The upper leaf of a trailer's tailgate is a foam sandwich board, 20 mm thick and 312 mm high. Its left end is open and needs closing. The closure also gives the corner post's seal something smooth to press on.

Datum: the gate's outer side line, and the board's lower edge.
- The board ends 4 mm inside the side line, and nothing may stand out past that line.
- With the gate shut, the post's face is 5 mm from the board's inner face. Its sponge strip, 5 to 13 mm in from the side line, seals when squeezed to 3 mm.
- A latch passes through the board 27 mm in and 226 mm up. Its nut, 24 mm across flats, must bear on the board itself.
- Rain, road dirt and knocks from loading.
- 25 a year.

An angle bedded in sealant closes the end and makes the sealing face in one piece. The gap sets its thickness: 5 mm to the post less 3 mm of squeezed sponge leaves 2 mm, so I use 2 mm 5052, laser-cut, bent once and anodised.

The short leg is 22 mm deep and covers the board's end and the edge of the other leg. Its outside lies on the side line, which leaves 2 mm between it and the board. The bend's inside radius of 2 mm fits in that space, so the long leg lies flat on the board. Left empty, the 2 mm gap is open to the rear and at top and bottom: rain and dirt get in to the board's end, and water can creep under a dry long leg to the latch hole, inside the seal. So I bed the long leg in polyurethane sealant as it is riveted on, and fill the gap with the same over its whole height, struck off flush; the nut's seat in the latch hole is wiped clean.

The long leg reaches 100 mm in. A 30 mm hole lets the latch's nut, 27.7 mm across its corners, sit on the board and not on the cap. Two 5 mm rivet holes lie 80 mm in, clear of the latch, and 40 mm from the top and bottom edges. The sponge runs clear of the rivet heads; only the edge of the latch hole reaches 1 mm under it.

The model, in OpenSCAD:

```openscad
// Left leaf cap, as it stands with the gate shut.
//
// The origin is on the side line and on the leaf's hinge axis, 2 mm below the board's lower edge and 6 mm outside its outer face.
// x runs inward from the side line, y toward the post and z up.
// The long leg is bedded in polyurethane sealant, which also fills the 2 mm between the short leg and the board's end.

$fn = 96;

BOX_HALF = 700;
WALL_HEIGHT = 700;
WALL_T = 2;
RIVET_HOLE = 5;
TUBE = 50;
FRAME_HALF = BOX_HALF - WALL_T;
RAIL_X = FRAME_HALF - TUBE / 2;
KNUCKLE = 6;
GATE_T = 20;
GATE_GAP = 2;
GATE_HEIGHT = 380;
LEAF_AXIS_Z = GATE_HEIGHT + 2 * GATE_GAP;  // height of the upper leaf's hinge above the gate's
LEAF_HEIGHT = WALL_HEIGHT - LEAF_AXIS_Z - 2 * GATE_GAP;
CAP_W = 100;
CAP_RIVET_X = 620;
CAP_RIVET_END = 40;
LATCH_Z = 228;
LATCH_D = 20;

height = LEAF_HEIGHT;
face = KNUCKLE + GATE_T + WALL_T;
eps = 0.01;

function arc(centre, r, from, to, n = $fn / 4) =
    [for (i = [0:n]) let (a = from + (to - from) * i / n) centre + r * [cos(a), sin(a)]];

// Sheet of thickness t with one square bend, at an inside radius of t.
module bent(t) {
    centre = [2 * t, face - 2 * t];
    polygon(concat(
        [[0, KNUCKLE]],
        arc(centre, 2 * t, 180, 90),
        [[CAP_W, face], [CAP_W, face - t]],
        arc(centre, t, 90, 180),
        [[t, KNUCKLE]]
    ));
}

// A hole through the long leg.
module hole(x, z, d) {
    translate([x, face + eps, z])
        rotate([90, 0, 0])
            cylinder(d = d, h = WALL_T + 2 * eps);
}

difference() {
    translate([0, 0, GATE_GAP])
        linear_extrude(height)
            bent(WALL_T);
    for (z = [GATE_GAP + CAP_RIVET_END, GATE_GAP + height - CAP_RIVET_END])
        hole(BOX_HALF - CAP_RIVET_X, z, RIVET_HOLE);
    hole(BOX_HALF - RAIL_X, LATCH_Z, LATCH_D + 10);
}
```
